This is the left half of a truck's front gearbox (20,000 a year); its partner closes it at y=0 with two cross screws. Datum: the differential's centre, x forward, y left, z up, in mm. A bevel wheel of 17.3 radius turns inside; the pinion pushes it with 76 N. Bearings 12 across and 3.5 wide start at y=9 and, on the pinion's axis, x=−19.8; a 10 mm cup leaves sideways. The tub's floor lies at z=−20.8, its slot ends at y=14, and screws rise at (−16.5,9.6) and (15.5,9.6). A pocket in that floor, 1.3 deep, takes a locating key; it reaches x=±4.05 and y=5.05.

Tilted nose-up by 14°: 2.6 mm arm hinges at y=18, one at z=−11 from x=−15 to 18, one at z=23 from −9 to 17; tower screw (1,6.2,31.5); brace screw (26.8,8.5,7.5). Level: deck screw (−20,6.2,26.3).

The tie rod's 8.4 mm eye slides sideways at x=−26.5, z=12.5; stop its centre at y=16.8. Expect water and grit.

The left side of the front end hangs on this half, and it must hold two bearings square to each other while the gears push with 76 N. Glass-filled nylon stays stiff when damp, and one moulding, parted at the joint face, brings all the mounts with it.

The walls are 2 mm. Each bearing sits in a 16 mm ring, and a lip outside it stops it from walking out. The pinion's seat is split between the halves, so closing the box traps that bearing. A lip 0.9 mm thick and 1.2 mm high runs along the seam to line up the halves and keep grit out, except down the back wall below z=13: there the halves meet flat round the pinion's seat, and fine grit can still creep in, so that face must be smeared with grease before the box is closed.

Each hinge is held at both ends: a 4 mm front lug with a clear hole, and a 6 mm rear lug that the screw threads into. The steering stop is a lug on the back that ends at y = 12.6 mm, which is 16.8 less the eye's radius. The tilted holes don't follow the mould's pins, so they are drilled in a jig.

The ear for the front cross screw is tied to the front wall by a web 5 mm wide and the ear's full 4.6 mm high. By itself the round ear overlaps the wall by only 0.15 mm, on a neck 1.9 mm wide that the draft narrows to nothing near the ear's top, so it could break off and let the box gape at the front. The partner's ear is held no better and the screw pulls on both, so the partner's designer is asked for the same 5 mm web over that ear's full 5.6 mm.

The model, in build123d:

```python
"""Front gearbox left."""

from math import cos, radians, sin, tan
from types import SimpleNamespace
from build123d import *

WHEELBASE = 221
SHAFT_Z = 53  # height of the centre shaft and both differentials
FLOOR_Z = 32.2
WALL, DRAFT = 2, 1
PLAY = 0.2  # end play of moulded hinges
PILOT, CLEAR, BOSS = 2.1, 2.8, 5.4  # for 2.6 mm thread-forming screws
SMALL_PILOT = 1.7
TAIL_SCREW, TAIL_Z = (-89.8, 10.9), 70.2
DECK_Z, DECK_SCREW_X = 79.3, 90.5
HINGE_Y, LOWER_HINGE_Z, LOWER_SPAN = 18, -11, (-15, 18)
LUG = 4
THREADED_LUG = 6
STUD_HEIGHT = 5
FRONT = SimpleNamespace(name="Front", x=WHEELBASE / 2, turn=0, kick=14, hub_y=88.5, upper_z=23, upper_span=(-9, 17), shock_x=21, shock_y=29, shock_foot=47,
                        tower_x=1, tower_screw_z=31.5, mount_screw=(12.7, 43), mount_depth=6.5, bar_z=66, post_y=27.6, skid_half=31, brace_x=48, brace_screw_z=15)
REAR = SimpleNamespace(name="Rear", x=-WHEELBASE / 2, turn=180, kick=0, hub_y=87.5, upper_z=20.5, upper_span=(-11, 7), shock_x=20, shock_y=32.6, shock_foot=59.5,
                       tower_x=4, tower_screw_z=27.6, mount_screw=(20.6, 41.3), mount_depth=10.5, bar_z=60, post_y=34.3, skid_half=24, brace_x=34, brace_screw_z=15)
FINGER_Y = 6.2
BRACE_SCREW, BRACE_Z = (26.8, 8.5), 7.5
PINION_SPAN = (12.3, 17.3, 19.8)
DIFF_BEARING, DIFF_BEARING_Y = (8, 12, 3.5), 9  # MR128
CUP_D = 10
BOX_HALF, FOOT_SCREW = 13.7, (15.5, 9.6)
BOX_LIP, BOX_KEY = (0.9, 1.2), (4, 5, 1.2)  # the lip between the halves, and the key under them that sits in the tub
DRAG_Z, TIE_INNER = (70.5, 73.5), (84, 25.5)
LOCK_STOP_Y, LOCK_STOP_FACE, LOCK_STOP_WEB = {1: 12.6, -1: 12}, (3, 5), (3, 10)  # the steering stops; the servo throws further to the right than to the left


def outline(*corners):
    """A face through corners (x, y) or (x, y, radius)."""
    straight = lambda a, b, c: abs((b[0] - a[0]) * (c[1] - b[1]) - (b[1] - a[1]) * (c[0] - b[0])) < 1e-9
    corners = [c for k, c in enumerate(corners) if not straight(corners[k - 1], c, corners[(k + 1) % len(corners)])]
    points, runs = [Vector(c[0], c[1]) for c in corners], []
    for k, corner in enumerate(corners):
        p, r = points[k], corner[2] if len(corner) > 2 else 0
        a, b = (points[k - 1] - p).normalized(), (points[(k + 1) % len(points)] - p).normalized()
        half = radians(a.get_angle(b)) / 2
        runs.append([p + a * r / tan(half), p + (a + b).normalized() * (r / sin(half) - r), p + b * r / tan(half)] if r else [p])
    edges = [Edge.make_three_point_arc(*run) for run in runs if len(run) == 3]
    edges += [Edge.make_line(a[-1], b[0]) for a, b in zip(runs, runs[1:] + runs[:1]) if (a[-1] - b[0]).length > 1e-6]
    return Face(Wire.combine(edges)[0])


def about_y(half):
    return [*half, *[(-c[0], *c[1:]) for c in reversed(half) if c[0]]]


def oblong(x0, x1, y0, y1, r=0):
    return outline((x0, y0, r), (x1, y0, r), (x1, y1, r), (x0, y1, r))


def inset(face, by):
    return Face(face.outer_wire().offset_2d(-by, kind=Kind.INTERSECTION))


def prism(face, start, end, axis="z", draft=DRAFT):
    """A sketch extruded along an axis, narrowing from start by the draft. The sketch's x and y are (x, y) along z, (y, z) along x and (x, z) along y."""
    plane, sign = {"z": (Plane.XY, 1), "x": (Plane.YZ, 1), "y": (Plane.XZ, -1)}[axis]
    base, way = plane.offset(sign * start), plane.z_dir * sign * (1 if end > start else -1)
    solid = extrude(base * face, abs(end - start), dir=way, mode=Mode.PRIVATE).solid()
    if not draft:
        return solid
    sides = [f for f in solid.faces() if abs(f.normal_at().dot(way)) < 0.01]
    return solid.draft(sides, Plane(base.origin, z_dir=way), draft)


def rod(d, a, b, draft=0):
    """A round boss or hole from a to b, d across at a."""
    a, b = Vector(*a), Vector(*b)
    plane, length = Plane(a, z_dir=b - a), (b - a).length
    return Solid.make_cone(d / 2, d / 2 - length * tan(radians(draft)), length, plane) if draft else Solid.make_cylinder(d / 2, length, plane)


def post(d, at, start, end, draft=0):
    return rod(d, (*at, start), (*at, end), draft)


def turned(*profile):
    """A profile of (radius, z) or (radius, z, corner radius) revolved about z."""
    return revolve(Plane.XZ * outline(*profile), Axis.Z, mode=Mode.PRIVATE).solid()


def solids(items):
    return [s for item in items for s in (solids(item) if isinstance(item, (list, tuple)) else item.solids())]


def join(*items):
    add(solids(items))


def cut(*items):
    add(solids(items), mode=Mode.SUBTRACT)


def tilted(end, *corners):
    """Corners (x, z) of the tilted suspension, seen level."""
    c, s = cos(radians(end.kick)), sin(radians(end.kick))
    return [(p[0] * c - p[1] * s, p[0] * s + p[1] * c, *p[2:]) for p in corners]


BOX_EARS, EAR_T = lambda end: [(-22.3, -12.5 if end.kick else -17.2), *tilted(end, (24.8, -2.5))], {1: 4.6, -1: 5.6}
FINGER_BACK = FINGER_Y - 2.3


def finger_outline(end):
    top = end.tower_screw_z + 3.1
    if end is FRONT:
        deck = DECK_Z - SHAFT_Z
        return outline((-18, 15.5), (-22.6, 19), (-22.6, deck), (-13.7, deck), *tilted(end, (-7, top, 2), (end.tower_x, top), (end.tower_x, 26), (9, 26, 3), (15, 20)))
    return outline((-10, 20), (-10, 25, 2), (-5, top, 4), (end.tower_x, top), (end.tower_x, 20))


def finger(end):
    """What the tower is screwed to. The rear one has a rounded back."""
    if end is FRONT:
        return prism(finger_outline(end), FINGER_BACK, FINGER_Y + 2.5, "y")
    blank = prism(finger_outline(end), FINGER_BACK, 2 * FINGER_Y - FINGER_BACK, "y", 0)
    return blank.fillet(2, [edge for edge in blank.edges() if abs(edge.center().Y - FINGER_Y) > 1 and edge.center().Z > 20.1 and edge.center().X < end.tower_x - 0.1])


def gearbox_inside(end):
    floor = FLOOR_Z - SHAFT_Z + WALL
    return outline((-19.5, floor, 1), (17.7, floor, 1), *tilted(end, (20, -14.4, 2), (20, 19, 3), (-13.5, 19, 2)), (-19.5, 11, 2))


def gearbox_room(end, side=1):
    return prism(gearbox_inside(end), 0, side * (BOX_HALF - WALL), "y")


def gearbox_lip(end, depth, play=0):
    """The inner half of the wall along the seam, except at the pinion: a lip on one half, and with play its rebate in the other."""
    return prism(inset(gearbox_inside(end), -BOX_LIP[0] - play), 0, depth, "y", 0 if play else 8) - prism(oblong(-30, -17.4 - 4 * play, -30, 13), -5, 5, "y", 0)


def gearbox_rebate(end, side=1):
    return gearbox_lip(end, side * (BOX_LIP[1] + 0.2), 0.05)


def lock_stop(side):
    """A lug on the front gearbox's back. The tie rod's inner eye meets it just past the servo's throw, when a knock on the wheel opens the saver."""
    x, z = TIE_INNER[0] - FRONT.x, DRAG_Z[0] - STUD_HEIGHT - SHAFT_Z
    (wide, high), (web, reach) = LOCK_STOP_FACE, LOCK_STOP_WEB
    return [prism(oblong(x - wide / 2, x + wide / 2, z - high / 2, z + high / 2, 0.6), 0, LOCK_STOP_Y[side], "y"), prism(oblong(x, -20, z - web / 2, z + web / 2), 0, reach, "y")]


end = FRONT
side = 1

floor, tilt, (_, seat, width) = FLOOR_Z - SHAFT_Z, Rot(0, -end.kick, 0), DIFF_BEARING
tail, shelf = TAIL_SCREW[0] - REAR.x, TAIL_Z - SHAFT_Z
inner_top = [*tilted(end, (-15, 21, 2)), (-21.5, 12, 2)] if end is FRONT else [(-17.5, 21, 1), (-17.5, shelf), (-23.4, shelf, 0.5), (-23.4, 10.5), (-21.5, 9)]
shell = outline((-21.5, floor, 2), (19, floor, 2), *tilted(end, (22, -15, 3), (22, 21, 4)), *inner_top)
lugs = [(x, x + t, z) for (a, b), z in ((LOWER_SPAN, LOWER_HINGE_Z), (end.upper_span, end.upper_z)) for x, t in ((a - PLAY - THREADED_LUG, THREADED_LUG), (b + PLAY, LUG))]
bearing = PINION_SPAN[2]
with BuildPart() as half:
    join(prism(shell, 0, BOX_HALF, "y"), finger(end), prism(outline(*about_y([(BOX_KEY[0], floor + 1), (BOX_KEY[0], floor - BOX_KEY[2] + 0.4), (BOX_KEY[0] - 0.4, floor - BOX_KEY[2])])), 0, BOX_KEY[1], "y", 0.6))
    if end is FRONT:
        join(tilt * prism(outline((2, 20), (2, 24.5, 1), (10, 24.5, 3), (15, 20)), 0, 1.3, "y", 0), lock_stop(side))
    for x0, x1, z in lugs:
        join(tilt * prism(oblong(x0, x1, z - 3.1, z + 3.1), 0, HINGE_Y, "y", 0.6), tilt * rod(5.8, (x0 + 0.2, HINGE_Y, z), (x1 - 0.2, HINGE_Y, z)))
    join(tilt * prism(oblong(21, BRACE_SCREW[0] + 3.5, BRACE_Z - 6.1, BRACE_Z, 0.8), 0, 12, "y", 0.6), [rod(BOSS + 0.5, (x, 0, z), (x, EAR_T[side], z), DRAFT) for x, z in BOX_EARS(end)])
    join(tilt * prism(oblong(21, 24.8, -5, 0), 0, EAR_T[side], "y"))  # a web ties the front ear to the wall, which it barely touches by itself
    cut(gearbox_room(end))
    join(rod(seat + 4, (0, BOX_HALF - 1, 0), (0, DIFF_BEARING_Y, 0), DRAFT), rod(seat + 4, (-20, 0, 0), (-25, 0, 0)) & prism(oblong(-30, 0, 0, 10), -10, 10, draft=0))
    ear_x, ear_z = BOX_EARS(end)[0]
    join(prism(oblong(-20.5, -18.4, -7.5, 7.5), BOX_HALF - 1, 0, "y"), prism(oblong(-20.5, -17.9, max(ear_z - 4.2, floor + 1), ear_z + 4.2), BOX_HALF - 1, 0, "y"))
    cut(rod(5.2, (ear_x, EAR_T[side], ear_z), (ear_x, BOX_HALF, ear_z), -DRAFT))
    join([prism(oblong(x - 2.6, x + 2.6, floor + 1, floor + 7.5, 1), BOX_HALF - 1, FOOT_SCREW[1] - 2.6, "y") for x in (-FOOT_SCREW[0] - 1, FOOT_SCREW[0])])
    cut(rod(seat, (0, 0, 0), (0, DIFF_BEARING_Y + width, 0)), rod(CUP_D + 0.6, (0, 0, 0), (0, 20, 0)))
    cut(rod(seat, (-bearing, 0, 0), (-bearing - width, 0, 0)), rod(seat - 2, (-17, 0, 0), (-26, 0, 0)))
    cut([rod(CLEAR if side > 0 else PILOT, (x, 0, z), (x, 7, z)) for x, z in BOX_EARS(end)])
    cut([post(PILOT, (x, FOOT_SCREW[1]), floor - 1, floor + 6.6) for x in (-FOOT_SCREW[0] - 1, FOOT_SCREW[0])])
    cut([tilt * rod(2.7 if x0 > 0 else PILOT, (x0 - 0.1, HINGE_Y, z), (x1 + 0.1, HINGE_Y, z)) for x0, x1, z in lugs])
    cut(tilt * rod(PILOT, (end.tower_x + 1, FINGER_Y, end.tower_screw_z), (end.tower_x - 6, FINGER_Y, end.tower_screw_z)), tilt * Pos(*BRACE_SCREW, BRACE_Z) * turned((0, 1), (SMALL_PILOT / 2, 1), (SMALL_PILOT / 2, -5), (0, -5 - 0.3 * SMALL_PILOT * bool(end.kick))))
    cut(post(PILOT, (DECK_SCREW_X - end.x, FINGER_Y), DECK_Z - SHAFT_Z + 1, DECK_Z - SHAFT_Z - 6.6) if end is FRONT else post(PILOT, (-tail, TAIL_SCREW[1]), shelf + 1, shelf - 6.6))
    if side > 0:
        join(gearbox_lip(end, -BOX_LIP[1]) - prism(gearbox_inside(end), 0, -5, "y", 0))
    else:
        cut(gearbox_rebate(end))
        mirror(about=Plane.XZ, mode=Mode.REPLACE)

result = half.part
```
